A small air cylinder has a hexagonal rod, 4.2 mm across flats, that slides 20 mm at up to 750 mm/s, and this part keeps the air in around it. It lies in a round pocket 6.8 mm across and 2.9 mm long; measured from the pocket's outer end, a ring with a 5.1 mm hole closes it at 0, and a hexagonal bearing at 2.9 mm lets air of up to 0.7 MPa through from behind. The rod is ground and greased, the air is filtered and dry, and 20,000 pieces are needed a year.

A hexagon can't be sealed by an O-ring, which would bridge the flats. I mould a U-cup in nitrile, round outside and hexagonal inside, open toward the pressure, so that the air itself presses both lips on. When there is little pressure the lips still touch: each stands 0.1 mm past its face when free.

The seal is 2.3 mm long in a 2.9 mm pocket, so it is never squeezed endways. The solid heel takes 1.5 mm of that. It stands slightly clear of rod and pocket, so only the lips rub, and it spans the gap between the rod and the closing ring. The lips are 0.8 mm long and about 0.3 thick at the root, thin enough to follow the rod. The hollow's hexagon has rounded corners, so the inner lip stays even in thickness round the rod's edges.

CAD program (CadQuery, mm):

```python
"""Rod seal. A U-cup, open toward the piston, so that the air presses its lips on."""

import math

import cadquery as cq

SLIP, LOOSE = 0.05, 0.2  # play of a machined slip fit, and of one with a moulded piece
SEAL_POCKET_D = 6.8
ROD_SEAL_L, ROD_SEAL_HEEL, ROD_SEAL_LIP, ROD_SEAL_SPREAD = 2.3, 1.5, 0.3, 0.1  # U-cup; each free lip stands past its face by the spread
ROD_AF = 4.2


def round_piece(*corners):
    """A round piece, from the corners of its half section as (diameter, z)."""
    return (
        cq.Workplane("XZ")
        .polyline([(d / 2, z) for d, z in corners])
        .close()
        .revolve(360, (0, 0, 0), (0, 1, 0))
    )


def hexagon(z, spread):
    """The rod's hexagon at height z, drawn in by the spread, with a corner on +x."""
    return cq.Workplane("XY", origin=(0, 0, z)).polygon(6, (ROD_AF - 2 * spread) / math.cos(math.pi / 6))


ROD_SEAL_EDGE = ROD_SEAL_L - LOOSE  # where the lips bear
ROD_SEAL_SPREADS = [(0, -SLIP), (ROD_SEAL_HEEL, -SLIP / 2), (ROD_SEAL_EDGE, ROD_SEAL_SPREAD), (ROD_SEAL_L, SLIP / 2)]  # along the seal; the heel stands clear


def rod_seal_hollow():
    """Between the round outer lip and the hexagonal inner one."""
    levels = [(ROD_SEAL_HEEL, -SLIP / 2), (ROD_SEAL_L, ROD_SEAL_SPREAD)]
    hollow = round_piece(
        (0, ROD_SEAL_HEEL),
        *[(SEAL_POCKET_D + 2 * (spread - ROD_SEAL_LIP), z) for z, spread in levels],
        (0, ROD_SEAL_L),
    )
    lip = cq.Solid.makeLoft([hexagon(z, spread).offset2D(ROD_SEAL_LIP).val() for z, spread in levels], True)
    return hollow.cut(cq.Workplane(obj=lip))


seal = round_piece((0, 0), *[(SEAL_POCKET_D + 2 * spread, z) for z, spread in ROD_SEAL_SPREADS], (0, ROD_SEAL_L))
bore = cq.Solid.makeLoft([hexagon(z, spread).val() for z, spread in ROD_SEAL_SPREADS], True)

result = seal.cut(cq.Workplane(obj=bore)).cut(rod_seal_hollow())
```
